This horned canopy covers a small quadcopter's electronics, holds its camera and braces its frame. Datum: deck level on the centre line, y rearward. M2 screws stand 5.4 mm proud at (±12.3, -36). A tapped post at (0, 17) has a 4 mm neck ending at z = 20; round it, a 7.4 mm sleeve ends at z = 18.3, with a tongue 2.4 wide and 2.2 high, 3.5 to 7 mm ahead of the axis. Aerial tubes, 2.8 mm thick, start at (±4.6, 14.3, 13.2), rising rearward at 42.5 degrees and splaying 24. Boards fill 26 mm square about y = -2 up to z = 13.4. The camera is 14 mm wide and high, with M2 side screws, and tilts 15 to 30 degrees upward. Above z = 5, propellers begin 13 mm off centre at the nose; height limit 57 mm. Knocks of 20 N come rearward on the nose and downward on top and tail. Volume: 500 a year.

The canopy has to bridge 53 mm from feet to post and hold a tilting camera. An arch does this with open sides. Its eyed fin, window lip and inner bosses would need a mould with several slides, so at 500 a year it is sintered in PA12. It is open below, and the powder falls out.

The wall is 1.6 to 1.8 mm in the skirts and thins to about 1.3 mm in the roof beside the spine. Camera bosses 14.4 mm apart leave 0.2 mm a side, and the room between them is swept from 10 to 35 degrees. The fin tapers from about 3.5 mm thick where it leaves the spine to 1.4 mm at its tip, 47.6 mm up. It is weakest sideways.

The feet are 2.5 mm high, so a 1.6 mm nut fits fully on each screw. At the rear, a boss takes the post's neck with 0.2 mm of play, under a 3.5 mm floor for the screw. A keyway 2.65 mm wide receives the tongue. The skirts are cut 0.5 mm clear of the tubes.

CAD program (CadQuery, mm):

```python
"""Canopy."""

import math
import cadquery as cq


def polar(at, length, angle):
    return at[0] + length * math.cos(math.radians(angle)), at[1] + length * math.sin(math.radians(angle))


def lobe(at, radius):
    """In an outline: an arc about a point."""
    return (*at, 0, radius)


FOOT = (12.3, -36)  # inner screw of a front arm, which also holds a canopy foot
POST = (0, 17)
M2_CLEAR = 2.2
LEAD_IN = 0.3
CANOPY_WALL = 1.5
ARCH = [
    (-30.6, -1.0, 90, 11.2, 9.4, 4.0, 5.6, 7.1, 8.6),
    (-30.1, 4.2, 87, 10.6, 9.3, 4.8, 5.8, 7.5, 9.1),
    (-28.5, 9.4, 72, 10.0, 9.3, 5.7, 6.2, 7.6, 9.3),
    (-24.9, 14.4, 50, 9.6, 9.1, 6.0, 6.2, 7.5, 9.3),
    (-20.2, 18.1, 30, 9.2, 8.7, 5.2, 5.4, 6.7, 9.7),
    (-14.7, 20.4, 13, 8.6, 8.1, 4.3, 4.2, 5.7, 8.4),
    (-8.0, 21.1, 2, 8.0, 7.5, 3.9, 3.8, 5.0, 8.3),
    (-1.0, 20.7, 0, 7.5, 7.0, 3.7, 3.5, 4.7, 8.4),
    (6.0, 20.0, 0, 7.1, 6.6, 3.6, 3.4, 4.7, 8.2),
    (13.0, 19.2, 0, 6.8, 6.2, 3.5, 3.3, 4.9, 7.8),
    (20.0, 18.5, 0, 6.5, 5.8, 3.3, 3.0, 5.1, 7.8),
    (26.5, 18.4, 0, 6.3, 5.6, 3.3, 2.1, 5.1, 7.7),
    (33.0, 18.8, 0, 6.1, 5.4, 3.4, 1.5, 4.9, 7.3),
]
SHOULDER_R = 1
TAIL_CUT = [(9, 15.5), (5.8, 18.4), (3.2, 22.2), (1.8, 26.6), (1.1, 30.8)]  # the spike seen from above
TAIL_TIP_Y = 31.8
WINDOW_AT, WINDOW_LEAN = (0, -31.1, 18.6), 43.5  # middle of the opening, and its lean from upright
WINDOW_W, WINDOW_L, WINDOW_BOW = 13.6, 22.4, 2.1
LIP = [(1.9, -4.5), (1.85, -3), (1.7, -1.5), (1.35, -0.25), (0.75, 0.25), (0.1, -0.15), (-0.4, -1.2)]  # its section: out from the opening, up
LIP_RINGS = 16
FIN = [(26.3, -20, 9, 4.6), (28.6, -14.5, 7.9, 3.6), (31, -9.8, 7.7, 3), (34, -4.8, 8.6, 2.6), (37.5, 0.8, 10.9, 2.3),
       (41, 6.1, 13.9, 2.2), (44.5, 11.7, 17.4, 2.1), (46.6, 15.5, 19.7, 1.9), (47.6, 18, 20.3, 1.4)]
FIN_BLEND = 3
FIN_EYE = [(9.4, 40.5), (-6.8, 30.6), (3.7, 28.6), (5.1, 34)]  # its three corners, and a point of the arc along the strut
FIN_EYE_R, FIN_EYE_EDGE = 0.5, 0.4
CAMERA_AT, CAMERA_GAP, CAMERA_BOSS_D, CAMERA_BOSS_X = (-26.1, 12.9), 14.4, 5.6, 9.8  # pivot of a 14 x 14 nano camera
CAMERA_AHEAD, CAMERA_BEHIND, CAMERA_ROOM_H = 4.3, 7, 14.6  # room for its body before and behind the pivot
CAMERA_TILT = (10, 35)  # that room is swept through the tilt
FOOT_D, FOOT_H, FOOT_BLEND = 5.5, 2.5, 0.8
FOOT_WEB = [(11, -29.8, 1), (6, -35.8, 0.5)]
SEAT_D, SEAT_T, SEAT_PLAY = 7, 3.5, 0.2  # the post's neck enters this boss and stops under the screw's floor
TAIL_RIB, TAIL_RIB_W = [(19, 20.2), (29, 23), (29, 24), (19, 24)], 2.4  # under the spike
SEAT_RIB, SEAT_RIB_W = [(3, 24.4), (9.5, 20), (13, 20), (13, 24.4)], 4  # it blends the seat into the roof
RECESS_W, RECESS_R = 5.4, 1.2
TUBE_ROOM = 0.5  # between each aerial tube and the skirt's rear corner
POST_H = 20
NECK_D, NECK_Z = 4, 10.3  # the post's neck, and the height of the shoulder at its foot, on which the aerial holder's sleeve stands
TUBE_D = 2.8
TUBE_FOOT = (4.6, 14.3, 13.2)  # lower end of the right-hand tube, from the datum at deck level
TUBE_SPLAY, TUBE_RISE = 24, 42.5
SLEEVE_H = 8
SEAT_Z = NECK_Z + SLEEVE_H
TONGUE_W, TONGUE_Y, TONGUE_H, TONGUE_PLAY = 2.4, (-7, -3.5), 2.2, 0.25  # it stands in a keyway of the canopy's seat, against turning


def outline(corners):
    """The wire round a closed run of filleted corners and lobes, joined by straight lines."""
    nodes = [(cq.Vector(c[0], c[1]), c[2], c[3] if len(c) > 3 else 0) for c in corners]
    sides = []
    for (a, _, ra), (b, _, rb) in zip(nodes, nodes[1:] + nodes[:1]):
        heading = math.atan2(b.y - a.y, b.x - a.x) + math.asin((ra - rb) / (b - a).Length)
        way = cq.Vector(math.cos(heading), math.sin(heading))
        out = cq.Vector(way.y, -way.x)
        sides.append([a + out * ra, b + out * rb, way])
    for (_, radius, _), before, after in zip(nodes, sides[-1:] + sides, sides):
        setback = radius * math.tan(before[2].getAngle(after[2]) / 2)
        before[1], after[0] = before[1] - before[2] * setback, after[0] + after[2] * setback
    edges = []
    for (start, end, way), (onward, _, _) in zip(sides, sides[1:] + sides[:1]):
        assert (end - start).dot(way) > 0, f"fillets overlap at {start}"
        edges += [cq.Edge.makeLine(start, end), cq.Edge.makeTangentArc(end, way, onward)]
    return cq.Wire.assembleEdges(edges)


def pair(at):
    return [at, (-at[0], at[1])]


def from_below(z):
    """A workplane at this height that faces down, with y kept and x reversed."""
    return cq.Workplane(cq.Plane((0, 0, z), (-1, 0, 0), (0, 0, -1)))


def leaning_plane(at, lean):
    """It faces forward, and down by the lean."""
    lean = math.radians(lean)
    return cq.Plane(at, (1, 0, 0), (0, -math.cos(lean), -math.sin(lean)))


def joint(*bodies):
    """A filter for the edges along which the bodies meet."""
    def meets(edge):
        middle = cq.Vertex.makeVertex(*edge.positionAt(0.5).toTuple())
        return all(body.distance(middle) < 0.01 for body in bodies)
    return meets


def arch_section(row, wall=0):
    """One section of the canopy's arch: two skirts, two shoulders and the spine. With a wall: of the room under it."""
    y, z, lean, edge, shoulder, shoulder_h, valley, valley_h, crest = row
    plane = leaning_plane((0, y, z), lean)
    if wall:
        foot, knee, inner = (edge - wall, -1), (shoulder - wall, shoulder_h - wall / 2), (valley - wall / 3, valley_h - wall * 0.9)
        peak = (inner[0] / 2, inner[1] + 0.2 * inner[0])
    else:
        foot, knee, inner = (edge, 0), (shoulder, shoulder_h + 0.25), (valley, valley_h)
        peak = (valley * 0.4, valley_h + (crest - valley_h) * 4 / 3)
    foot, knee, inner, peak = (cq.Vector(*p) for p in (foot, knee, inner, peak))
    below, above = [knee + (end - knee).normalized() * SHOULDER_R for end in (foot, inner)]
    right = [(foot, below), (below, knee, above), (above, inner)]
    left = [tuple(cq.Vector(-p.x, p.y) for p in reversed(run)) for run in reversed(right)]
    runs = [*right, (inner, peak, cq.Vector(-peak.x, peak.y), left[0][0]), *left, (left[-1][-1], foot)]
    return cq.Wire.assembleEdges([cq.Edge.makeBezier([plane.toWorldCoords(p) for p in run]) for run in runs])


def window_plane():
    return leaning_plane(WINDOW_AT, -WINDOW_LEAN)


def window_ring(out, up, bow):
    """An oval round the camera window, which bows forward at mid height."""
    r, straight = WINDOW_W / 2 + out, (WINDOW_L - WINDOW_W) / 2
    quarter = [(r, 0), (r, straight * 0.55), *(polar((0, straight), r, a) for a in (3, 25, 47, 69, 90))]
    half = quarter + [(-x, y) for x, y in quarter[-2::-1]]
    ring = half + [(x, -y) for x, y in half[-2:0:-1]]
    plane = window_plane()
    points = [plane.toWorldCoords((x, y, up + bow * (1 - (2 * y / WINDOW_L) ** 2))) for x, y in ring[6:] + ring[:6]]
    return cq.Wire.assembleEdges([cq.Edge.makeSpline(points, periodic=True, parameters=list(range(len(points) + 1)))])


def window_lip():
    """The rolled lip round the window, as a solid boss with a dished top."""
    section = cq.Edge.makeSpline([cq.Vector(*p) for p in LIP])
    spots = [section.positionAt(k / (LIP_RINGS - 1)) for k in range(LIP_RINGS)]
    rings = [window_ring(p.x, p.y, WINDOW_BOW) for p in spots]
    faces = cq.Solid.makeLoft(rings).Faces()  # the bowed rings leave its ends open
    for ring, (out, up) in ((rings[0], LIP[0]), (rings[-1], LIP[-1])):
        flat = window_ring(out - 1, up - 0.5, 0)
        faces += [*cq.Solid.makeLoft([ring, flat], True).Faces(), cq.Face.makeFromWires(flat)]
    return cq.Solid.makeSolid(cq.Shell.makeShell(faces)).fix()


def camera_room():
    """What the camera's body sweeps, seen from the side: its corners run on arcs about the pivot."""
    arcs = []
    for y, z in ((CAMERA_BEHIND, 1), (-CAMERA_AHEAD, 1), (-CAMERA_AHEAD, -1), (CAMERA_BEHIND, -1)):
        z *= CAMERA_ROOM_H / 2
        reach, angle = math.hypot(y, z), math.degrees(math.atan2(z, y))
        arcs.append([polar(CAMERA_AT, reach, angle - tilt) for tilt in (CAMERA_TILT[1], sum(CAMERA_TILT) / 2, CAMERA_TILT[0])])
    room = cq.Workplane("YZ", origin=(-CAMERA_GAP / 2, 0, 0)).moveTo(*arcs[-1][-1])
    for start, middle, end in arcs:
        room = room.lineTo(*start).threePointArc(middle, end)
    return room.close().extrude(CAMERA_GAP)


def rib(points, width):
    """A rib on the middle plane, drawn from the side."""
    return cq.Workplane("YZ", origin=(-width / 2, 0, 0)).polyline(points).close().extrude(width)


def make_canopy():
    # Arch, the fin with its eye that grows out of the spine, and the lip of the camera window
    arch = cq.Solid.makeLoft([arch_section(row) for row in ARCH])
    fin = cq.Solid.makeLoft([
        cq.Workplane("XY", origin=(0, (front + back) / 2, z)).slot2D(back - front, thickness, 90).val()
        for z, front, back, thickness in FIN
    ])
    canopy = cq.Workplane(obj=arch).union(fin).edges().filter(joint(arch, fin)).fillet(FIN_BLEND)
    eye = (
        cq.Workplane("YZ", origin=(-WINDOW_W / 2, 0, 0))
        .moveTo(*FIN_EYE[0])
        .lineTo(*FIN_EYE[1])
        .lineTo(*FIN_EYE[2])
        .threePointArc(FIN_EYE[3], FIN_EYE[0])
        .close()
        .extrude(WINDOW_W)
        .edges("|X")
        .fillet(FIN_EYE_R)
    )
    canopy = canopy.cut(eye).edges("not |X").filter(joint(eye.val())).fillet(FIN_EYE_EDGE)
    canopy = canopy.union(window_lip())

    # Feet, blended into the flanks
    foot = (
        cq.Workplane("XY")
        .add(outline([lobe(FOOT, FOOT_D / 2), *FOOT_WEB]))
        .toPending()
        .extrude(FOOT_H + 1)
        .translate((0, 0, -1))
    )
    feet = foot.union(foot.mirror("YZ"))
    foot_top = cq.selectors.BoxSelector((-20, -45, FOOT_H - 0.01), (20, -25, FOOT_H + 0.01))
    canopy = canopy.union(feet).edges(foot_top).filter(joint(canopy.val(), feet.val())).fillet(FOOT_BLEND)

    # The room under the arch, and the window
    first, last = ARCH[0], ARCH[-1]
    rows = [(first[0], first[1] - 1, *first[2:]), *ARCH[1:-1], (last[0] + 1, *last[1:])]
    canopy = canopy.cut(cq.Solid.makeLoft([arch_section(row, CANOPY_WALL) for row in rows]))
    canopy = canopy.cut(cq.Solid.extrudeLinear(window_ring(0, 5, 0), [], window_plane().zDir * -12))

    # Tail spike
    left = [(-x, y) for x, y in TAIL_CUT]
    canopy = canopy.cut(
        cq.Workplane("XY")
        .moveTo(*TAIL_CUT[0])
        .spline(TAIL_CUT[1:], includeCurrent=True)
        .threePointArc((0, TAIL_TIP_Y), left[-1])
        .spline(left[-2::-1], includeCurrent=True)
        .lineTo(left[0][0], 2 * TAIL_TIP_Y)
        .lineTo(TAIL_CUT[0][0], 2 * TAIL_TIP_Y)
        .close()
        .extrude(2 * POST_H)
    )
    canopy = canopy.union(rib(TAIL_RIB, TAIL_RIB_W))
    for side in (1, -1):
        canopy = canopy.cut(cq.Workplane(tube_plane(side)).cylinder(POST_H, TUBE_D / 2 + TUBE_ROOM))

    # The feet stand flat, and are led onto their screws
    canopy = canopy.cut(cq.Workplane("XY", origin=(0, 0, -10)).box(100, 100, 10, centered=(True, True, False)))
    canopy = (
        canopy.copyWorkplane(from_below(0))
        .pushPoints(pair(FOOT))
        .cskHole(M2_CLEAR, M2_CLEAR + 2 * LEAD_IN, 90, FOOT_H + 1)
    )

    # Room for the camera, and its bosses
    canopy = canopy.cut(camera_room())
    for side in (1, -1):
        canopy = canopy.union(
            cq.Workplane("YZ", origin=(side * CAMERA_GAP / 2, 0, 0))
            .center(*CAMERA_AT)
            .circle(CAMERA_BOSS_D / 2)
            .extrude(side * (CAMERA_BOSS_X - CAMERA_GAP / 2))
        )
    canopy = canopy.cut(cq.Workplane("YZ", origin=(0, *CAMERA_AT)).cylinder(2 * CAMERA_GAP, M2_CLEAR / 2))

    # Seat on the post, with the keyway for the holder's tongue, and the recess for the screw
    canopy = canopy.union(
        cq.Workplane("XY", origin=(0, POST[1] + sum(TONGUE_Y) / 4, SEAT_Z))
        .slot2D(SEAT_D - sum(TONGUE_Y) / 2, SEAT_D, 90)
        .extrude(POST_H + SEAT_T - SEAT_Z)
    )
    canopy = canopy.union(rib(SEAT_RIB, SEAT_RIB_W))
    keyway = [
        cq.Workplane("XY", origin=(0, POST[1] + sum(TONGUE_Y) / 2, SEAT_Z + z))
        .rect(TONGUE_W + TONGUE_PLAY + 2 * ease, TONGUE_Y[1] - TONGUE_Y[0] + 2 * TONGUE_PLAY)
        .val()
        for z, ease in ((0, LEAD_IN), (LEAD_IN, 0), (TONGUE_H + LEAD_IN, 0))
    ]
    canopy = canopy.cut(cq.Solid.makeLoft(keyway, True))
    canopy = (
        canopy.copyWorkplane(from_below(SEAT_Z))
        .pushPoints([POST])
        .cskHole(NECK_D + SEAT_PLAY, NECK_D + SEAT_PLAY + 2 * LEAD_IN, 90, POST_H - SEAT_Z)
    )
    canopy = canopy.cut(
        cq.Workplane("XY", origin=(*POST, POST_H + SEAT_T))
        .rect(RECESS_W, RECESS_W)
        .extrude(RECESS_W)
        .edges("|Z")
        .fillet(RECESS_R)
    )
    return canopy.cut(cq.Workplane("XY", origin=(*POST, POST_H)).cylinder(2 * RECESS_W, M2_CLEAR / 2))


def tube_plane(side):
    """z runs up the right (1) or left (-1) aerial tube from the origin at its lower end."""
    x, y, z = TUBE_FOOT
    splay, rise = math.radians(side * TUBE_SPLAY), math.radians(TUBE_RISE)
    way = cq.Vector(math.cos(rise) * math.sin(splay), math.cos(rise) * math.cos(splay), math.sin(rise))
    return cq.Plane((side * x, y, z), cq.Vector(0, 0, 1).cross(way), way)


result = make_canopy()
```
